An air cylinder on a sheet lifter swings on a pin between two fork plates, and its eye is much narrower than the fork. One of these parts on each side of the eye keeps the cylinder in the middle.

- Fork plates: 80 mm apart, with pin holes chamfered to 13 mm.
- Cylinder eye: 32 mm wide, rounded to a 13 mm radius about the pin.
- Pin: 12 mm, pushed in from outside after everything else is in place.
- The cylinder must swing freely, with no more than 1.5 mm of side play in all.
- Side load is slight, from hoses and misalignment only.
- Oil mist. 240 a year.

Each side has a gap of (80 - 32)/2 = 24 mm. A plain ring 23.5 mm long fills it and leaves 1 mm of play over the pair, so the eye is never pinched.

The bore is 12.5 mm. The pin finds its way through two loose rings and an eye without being forced, and the ring needn't fit closely, as it only sets a distance. An outside diameter of 18 mm gives a wall of 2.75 mm. Its end face bears just outside the fork's chamfered holes and stays within the eye's 26 mm.

The rings are turned from free-cutting bar and zinc plated. All edges are chamfered 0.5 mm, which leads the pin in and leaves no burr to rub on the eye.

The part in OpenSCAD (millimetres):

```openscad
// Rear spacer.

$fn = 96;

BEAM = 80;
LEAD = 0.5;
EYE_W = 32;
REAR_SPACER_D = 18;
REAR_SPACER_BORE = 12.5;
REAR_SPACER_L = (BEAM - EYE_W) / 2 - 0.5;

module ring(outside, bore, height, lead) {
    ro = outside / 2;
    ri = bore / 2;
    rotate_extrude()
        polygon([
            [ri + lead, 0],
            [ro - lead, 0],
            [ro, lead],
            [ro, height - lead],
            [ro - lead, height],
            [ri + lead, height],
            [ri, height - lead],
            [ri, lead]
        ]);
}

ring(REAR_SPACER_D, REAR_SPACER_BORE, REAR_SPACER_L, LEAD);
```
